Lower half of a two-handed controller, used in spray. Positions in mm: x across from the middle, y away from the user from the middle of the grips' end faces, z up from the split.

- Upper half: the same outline, about 140 wide and 110 long, with a skirt 1.15 thick that ends at the split. Its bosses over the screws at x ±47 are 6.2 across and come down to z −3.
- Six 2.9 screws from below at x ±47, y 18; ±15, 50; ±44, 88. The last four clamp a circuit board with its underside at z −1.
- Battery cell, 60 × 28 × 9, centred at y 70, top at z −4.
- Radio board, 44 × 24, centred at y 86, underside at z −26; screws at x ±17.5.
- On the split: a 12 socket neck with flats 10.6 apart at the far end, and a 14 × 8 neck in the right grip's end.
- Two finger wheels, 22 across, at x ±24, y 99.5, z −2.5 to −7.5, within reach from outside.
- Water that gets in must get out.
- 1,500 a year.

Hands decide the outside and electronics the inside, so a moulding fits best. I use ABS with a 2.2 mm wall, drawn downward from the split.

Spray meets a lip at the joint. It is 0.9 mm thick, rises 1.6 mm above the split and stands 0.1 mm inside the upper half's skirt. Water cannot run straight in, and the halves locate each other. The wheels need open notches, so some water will enter. Four 6 mm holes, two in the belly and two in the grips, let it out. In a 2 mm hole surface tension would hold back 4 × 0.072 N/m ÷ 0.002 m = 144 Pa, or 15 mm of water. The 6 mm holes hold back 5 mm, about half of it within the wall's own thickness. That can leave a puddle 2 to 3 mm deep in the belly, over 10 mm below the radio board. An unbroken cross rib under the cell, at y 70, would dam the belly and keep a pool up to about 10 mm deep on the user's side. So the rib has a gap 10 mm wide at x 0, from its top down to the floor. Beyond the two ribs that it crosses, its ends still hold about 2 mm of water in two small corners.

The six screws sit in deep wells, 6.4 mm wide with 2.5 mm floors, so short screws reach bosses near the split. Four of the wells end at z −1 and carry the board. The two in the grips have tapered seats that centre the upper bosses.

Thin ribs form a pocket round the cell with 0.2 mm to spare each side. Two bosses with 2.4 mm pilots hold the radio board. The socket necks are trapped between the halves, and the flats keep the round one from turning.

CAD program (build123d, mm):

```python
"""Controller bottom."""

import math
from bisect import bisect
from functools import cache
from itertools import accumulate
from build123d import *

SIDES = (1, -1)
SEAM = 0.15  # each half stops this short of the split, so the gap is twice as wide
BOSS_D, PILOT, CLEAR = 6.2, 2.4, 3.2  # for 2.9 tapping screws
PIN_DRAFT = 0.6
WELL_D, WELL_WALL, WELL_FLOOR = 6.4, 1.6, 2.5
COLLAR_H, COLLAR_LEAD = 2, 10  # a collar on a well leads the other shell's boss in and centres it: height, degrees
SOCKET_D, SOCKET_FLATS = 12, 10.6
BOARD_T = 1.6
HANDSET_ROWS = [(30, 26, -5, 7), (36, 44, -13, 15), (50, 56, -24, 20), (70, 62, -35, 22), (90, 62, -42, 21), (101, 56, -37, 17), (107, 44, -25, 9)]
GRIP_ROWS = [(-10, 33, 62, -15, 15), (15, 27, 67, -19, 18), (45, 24, 70, -21, 17), (75, 28, 70, -19, 14), (96, 36, 56, -10, 7)]
GRIP_END_X, GRIP_SLANT, HANDSET_WALL = 47, 18, 2.2
BAND_Y, BAND_W, BAND_H = 92, 3, 0.4  # a raised band runs round the far end
LIP, LIP_H, LAP, LAP_PLAY = 0.9, 1.6, 1.15, 0.1  # the bottom's lip stands behind the top's outer lap all round
HANDSET_DRAIN, HANDSET_DRAINS = 6, [(8, 86), (47, 8)]  # drain holes in the belly and the grips: diameter, too wide for surface tension to hold much water, then x and y
HANDSET_SCREWS = [(47, 18), (15, 50), (44, 88)]  # the last two also clamp the board
HANDSET_BOARD_Z = -1
WHEEL_AT = (24, 99.5)
WHEEL = (22, 5)
WHEEL_BASE = (12, 7, 1.5)
POUCH = (60, 28, 9)
POUCH_Y = 70
POUCH_TOP = -4
POUCH_GAP = 10  # in the middle of the cell's cross rib: water runs through it to the belly's drains
RADIO_AT = (0, 86, -26)
RADIO_SCREW_X = 17.5
CHARGE_NECK = (14, 8)


def sin(degrees):
    return math.sin(math.radians(degrees))


def cos(degrees):
    return math.cos(math.radians(degrees))


def tan(degrees):
    return math.tan(math.radians(degrees))


def mirrored(points):
    """Each place, and its twin on the other side of X = 0."""
    return [(s * p[0], *p[1:]) for p in points for s in SIDES]


def outline(points, plane=Plane.XY):
    """A face through points (u, v); a point (u, v, radius) is reached by an arc, clockwise if the radius is positive."""
    edges = []
    for a, b in zip(points, [*points[1:], points[0]]):
        p, q = Vector(*a[:2]), Vector(*b[:2])
        if len(b) == 3:
            half = (q - p).length / 2
            bulge = math.copysign(abs(b[2]) - math.sqrt(max(b[2] ** 2 - half**2, 0)), b[2])
            edges.append(Edge.make_three_point_arc(p, (p + q) / 2 + Vector(p.Y - q.Y, q.X - p.X).normalized() * bulge, q))
        elif (q - p).length > 1e-9:
            edges.append(Edge.make_line(p, q))
    return plane * Face(Wire(edges))


def pad(w, h, r, plane=Plane.XY):
    """A rectangle with round corners, about the plane's origin."""
    face = Face.make_rect(w, h)
    return plane * face.fillet_2d(r, face.vertices())


def block(x0, x1, y0, y1, z0, z1):
    return Solid.make_box(abs(x1 - x0), abs(y1 - y0), abs(z1 - z0), Plane((min(x0, x1), min(y0, y1), min(z0, z1))))


def peg(at, way, d, length, draft=0.0):
    """A round pin from a place along a direction, growing by its draft."""
    plane = Plane(origin=at, z_dir=way)
    return Solid.make_cone(d / 2, d / 2 + length * tan(draft), length, plane) if draft else Solid.make_cylinder(d / 2, length, plane)


def section(x, y0, y1, z0, z1, above, below, mid, spine, ridge, slope):
    """The outline across X at x: y0 to y1 wide at height mid, z0 to z1 high. above, below: 2 an ellipse, 3 full.
    Both halves lean in from mid by slope, the draft. A share of the width, spine, stands proud of the back by ridge."""
    y, half = (y0 + y1) / 2, (y1 - y0) / 2

    def curve(high, power, start, end, count):
        lean = min(slope * abs(high), 0.6 * half)
        turns = [start + (end - start) * k / 400 for k in range(401)]
        rise = [abs(sin(t)) ** (2 / power) if 0 < t < 180 else 0 for t in turns]
        fine = [Vector(x, y + (half - lean * r) * math.copysign(abs(cos(t)) ** (2 / power), cos(t)), mid + high * r) for t, r in zip(turns, rise)]
        if 0 < start and end < 180:
            fine = [p + Vector(0, 0, ridge * (1 - (k / 200 - 1) ** 4)) for k, p in enumerate(fine)]
        run = [0, *accumulate((b - a).length for a, b in zip(fine, fine[1:]))]
        spots = [(bisect(run, s := run[-1] * k / count) - 1, s) for k in range(1, count)]
        points = [fine[0], *(fine[i] + (fine[i + 1] - fine[i]) * ((s - run[i]) / (run[i + 1] - run[i])) for i, s in spots), fine[-1]]
        ways = [fine[1] - fine[0] if start else Vector(0, -lean, high), fine[-1] - fine[-2] if end < 180 else Vector(0, -lean, -high)]
        return Edge.make_spline(points, [w.normalized() * (run[-1] / count) for w in ways], parameters=list(range(count + 1)), scale=False)

    crease = math.degrees(math.acos(spine ** (above / 2)))
    spans = [(0, crease, 5), (crease, 180 - crease, 6), (180 - crease, 180, 5)] if spine else [(0, 180, 12)]
    return Wire([*(curve(z1 - ridge - mid, above, *span) for span in spans), curve(z0 - mid, below, 0, 180, 12)])


def even(rows, count):
    """Rows at even steps, on curves that pass through the given ones and never overshoot them."""
    steps = [math.hypot(b[0] - a[0], max(abs(v - u) for u, v in zip(a[1:5], b[1:5]))) for a, b in zip(rows, rows[1:])]
    rates = [[(v - u) / h for u, v in zip(a, b)] for a, b, h in zip(rows, rows[1:], steps)]
    slopes = [rates[0], *([2 * p * q / (p + q) if p * q > 0 else 0 for p, q in zip(a, b)] for a, b in zip(rates, rates[1:])), rates[-1]]
    out = []
    for i in range(count):
        s, k = i * sum(steps) / (count - 1), 0
        while k < len(steps) - 1 and s > steps[k]:
            s, k = s - steps[k], k + 1
        t, h = s / steps[k], steps[k]
        out.append([(1 + 2 * t) * (1 - t) ** 2 * a + t * (1 - t) ** 2 * h * p + t * t * (3 - 2 * t) * b + t * t * (t - 1) * h * q for a, b, p, q in zip(rows[k], rows[k + 1], slopes[k], slopes[k + 1])])
    return out


def body(rows, wall=0.0, count=20, draft=1.5):
    """A smooth solid along Y through rows (y, x0, x1, z0, z1, above, below, mid, spine, ridge); with wall, the room that far inside it."""
    rows = even([(r[0], -r[2], -r[1], *r[3:], 0, 0, 0)[:10] for r in rows], count)
    near = [(rows[max(k - 1, 0)], rows[min(k + 1, count - 1)]) for k in range(count)]
    slopes = [[(b[i] - a[i]) / (b[0] - a[0]) for i in range(1, 5)] for a, b in near]
    sections = []
    for r, slope in zip(rows, slopes):
        lean = sum(s * way for s, way in zip(slope, (-1, 1, -1, 1))) / 4
        shift = wall * lean / math.hypot(1, lean)
        sizes = [v + way * wall * math.hypot(1, s) + s * shift for v, s, way in zip(r[1:5], slope, (1, -1, 1, -1))]
        sections.append(Rot(0, 0, 90) * section(r[0] + shift, *sizes, *r[5:], tan(draft) * min(math.hypot(1, slope[1]), 4)))
    return Solid.make_loft(sections)


def between_flats():
    """A socket's flats keep it from turning in its hole."""
    return block(-SOCKET_FLATS / 2 - 0.1, SOCKET_FLATS / 2 + 0.1, 0, 400, -60, 20)


def collar_seats(places):
    return [peg(at, (0, 0, 1), BOSS_D + 0.2, COLLAR_H + 0.5, COLLAR_LEAD) for at in places]


def between(y0, y1):
    """What lies between two end faces that lean back from the seam by their draft."""
    lean = 60 * tan(1.5)
    return Solid.extrude(outline([(y0 + lean, -60), (y0, 0), (y0 + lean, 60), (y1 - lean, 60), (y1, 0), (y1 - lean, -60)], Plane.YZ.offset(-150)), (300, 0, 0))


@cache
def handset_skin(wall=0.0):
    middle = body([(y, -w, w, z0, z1, 3.2, 2.2) for y, w, z0, z1 in HANDSET_ROWS], wall, count=16) & between(HANDSET_ROWS[0][0] + wall + 0.1, HANDSET_ROWS[-1][0] - wall - 0.1)
    grip = body([(*row, 2.3, 2.1, -1) for row in GRIP_ROWS], wall, count=10) & Pos(GRIP_END_X, 0) * Rot(0, 0, -GRIP_SLANT) * between(wall, 150)
    return middle.fuse(grip, grip.mirror(Plane.YZ))


@cache
def handset_band():
    return handset_skin(-BAND_H) & between(BAND_Y - BAND_W / 2 - 0.6, BAND_Y + BAND_W / 2 + 0.6)


def handset_bosses(top):
    """Where the bosses end: on the board, or in the grips on each other, within a collar."""
    return mirrored([(x, y, HANDSET_BOARD_Z + BOARD_T * top if k else HANDSET_BOARD_Z - COLLAR_H) for k, (x, y) in enumerate(HANDSET_SCREWS)])


def grip_end():
    """On the end face of the right grip: Z outward, X level."""
    return Pos(GRIP_END_X, 0) * Rot(0, 0, -GRIP_SLANT) * Rot(90, 0, 0)


def socket_holes():
    """The shells close on the necks of the link's socket and the charging socket."""
    w, h = (v + 0.2 for v in CHARGE_NECK)
    return [peg((0, HANDSET_ROWS[-1][0] - 6, 0), (0, 1, 0), SOCKET_D + 0.2, 8) & between_flats(), grip_end() * Solid.extrude(pad(w, h, h / 2 - 0.5, Plane.XY.offset(1)), (0, 0, -5))]


def wheel_notches():
    return [peg((x, y, HANDSET_BOARD_Z - WHEEL_BASE[2] - WHEEL[1] - 0.5), (0, 0, 1), WHEEL[0] + 1, 10, 1.5) for x, y in mirrored([WHEEL_AT])]


def radio_screws():
    return mirrored([(RADIO_SCREW_X, *RADIO_AT[1:])])


def seam_inside(wall, z0, z1):
    """The housing's outline at its seam, so far inside its skin, drawn straight up."""
    face = (handset_skin(wall) & Face.make_rect(300, 300)).face()
    return Solid.extrude(Pos(0, 0, z0) * face, (0, 0, z1 - z0))


@cache
def make_controller_bottom():
    top = POUCH_TOP
    with BuildPart() as room:
        add(handset_skin(HANDSET_WALL))
        add([peg((x, y, HANDSET_BOARD_Z), (0, 0, -1), WELL_D + 2 * WELL_WALL, 50, PIN_DRAFT) for x, y, z in handset_bosses(False)], mode=Mode.SUBTRACT)
        add([peg(at, (0, 0, -1), BOSS_D, 20, PIN_DRAFT) for at in radio_screws()], mode=Mode.SUBTRACT)
        with BuildPart(mode=Mode.PRIVATE) as ribs:  # the cell's cradle
            start, end = POUCH_GAP / 2, POUCH[0] / 2 + 3  # of each half of the cross rib
            for x, y, w, h in [*((s * 24, POUCH_Y, 1.3, POUCH[1] + 6) for s in SIDES), *((s * (start + end) / 2, POUCH_Y, end - start, 1.3) for s in SIDES)]:
                extrude(Pos(x, y, top - 2) * pad(w, h, 0.4), 45, dir=(0, 0, -1), taper=-0.5)
            extrude(Pos(0, POUCH_Y, top - POUCH[2]) * pad(POUCH[0] + 0.4, POUCH[1] + 0.4, 0.5), POUCH[2], taper=-1, mode=Mode.SUBTRACT)
        add(ribs.part, mode=Mode.SUBTRACT)
    with BuildPart() as bottom:
        add([handset_skin(), handset_band()])
        add(room.part, mode=Mode.SUBTRACT)
        add(block(-80, 80, -20, 120, -60, -SEAM), mode=Mode.INTERSECT)
        add(seam_inside(LAP + LAP_PLAY, -SEAM, LIP_H) - seam_inside(LAP + LAP_PLAY + LIP, -SEAM, LIP_H))
        add([peg((x, y, -8), (0, 0, -1), HANDSET_DRAIN, 40) for x, y in mirrored(HANDSET_DRAINS)], mode=Mode.SUBTRACT)
        add([peg((x, y, z - WELL_FLOOR), (0, 0, -1), WELL_D, 50, PIN_DRAFT) for x, y, z in handset_bosses(False)], mode=Mode.SUBTRACT)
        add([peg((x, y, z - 5), (0, 0, 1), CLEAR, 6) for x, y, z in handset_bosses(False)], mode=Mode.SUBTRACT)
        add([*collar_seats(handset_bosses(False)[:2]), *(peg(at, (0, 0, -1), PILOT, 10, -PIN_DRAFT) for at in radio_screws())], mode=Mode.SUBTRACT)
        add(wheel_notches() + socket_holes(), mode=Mode.SUBTRACT)
    return bottom.part


result = make_controller_bottom()
```
